- What it does: soft, non-marking end for the leg of a 71 g toy quadcopter that lands on tables and wooden floors.
- It goes on a nylon peg, 1.7 mm in diameter, which stands 2.9 mm out from a collar 2.1 mm across. A barb on the peg is 2.0 mm at its widest.
- The peg leans 20° outward from vertical. The middle of the collar's face is 4.4 mm above the floor.
- Load: 2.5 N in a normal landing, at any angle.
- It must stay on in use and be replaceable by hand.
- Four to an aircraft, 200,000 a year.

A soft cap in these numbers is a job for TPE: it grips and cushions like rubber, but runs in an ordinary injection mould with a short cycle.

I make it a plain round cap, 2.9 mm in diameter and 4.6 long. The end is a full hemisphere, so it meets the floor the same way despite the 20° lean and needs no turning to fit. The length follows from the collar's height.

The bore is 1.61 mm, which is 0.09 tight on the peg, and the barb bites into the wall of about 0.65 mm. It is 3.1 mm deep, 0.2 more than the peg, so the cap seats on the collar before the peg bottoms. That leaves 1.5 mm of solid TPE under the peg. The mouth is opened slightly to start it on. A single core pin forms the bore.

CAD program (build123d, mm):

```python
"""Foot, drawn upside down: its mouth, which seats on the peg's collar, is at z = 0, and the round end that meets the floor is at the top."""

from functools import cache
from math import cos, radians
from build123d import *

PLAY = 0.2  # spare depth of the bore beyond the peg, and height of the bevels at the mouth
TIGHT = 0.06  # light press fits in plastic, on the diameter
LEG_SPLAY = 20
ANKLE = (10.8, 4.7)
PEG_D, PEG_L, PEG_COLLAR = 1.7, 3.2, (2.1, 0.3)
FOOT_D = 2.9
FOOT_L = (ANKLE[1] - FOOT_D / 2) / cos(radians(LEG_SPLAY)) + FOOT_D / 2 - PEG_COLLAR[1]


@cache
def make_foot():
    with BuildPart() as foot:
        with BuildSketch(Plane.XZ):
            with BuildLine():
                bore, depth, r = (PEG_D - TIGHT * 1.5) / 2, PEG_L - PEG_COLLAR[1] + PLAY, FOOT_D / 2
                Polyline((0, FOOT_L), (0, depth), (bore, depth), (bore, PLAY), (bore + 0.1, 0), (r - PLAY, 0), (r, PLAY), (r, FOOT_L - r))
                RadiusArc((r, FOOT_L - r), (0, FOOT_L), -r)
            make_face()
        revolve(axis=Axis.Z)
    return foot.part


result = make_foot()
```
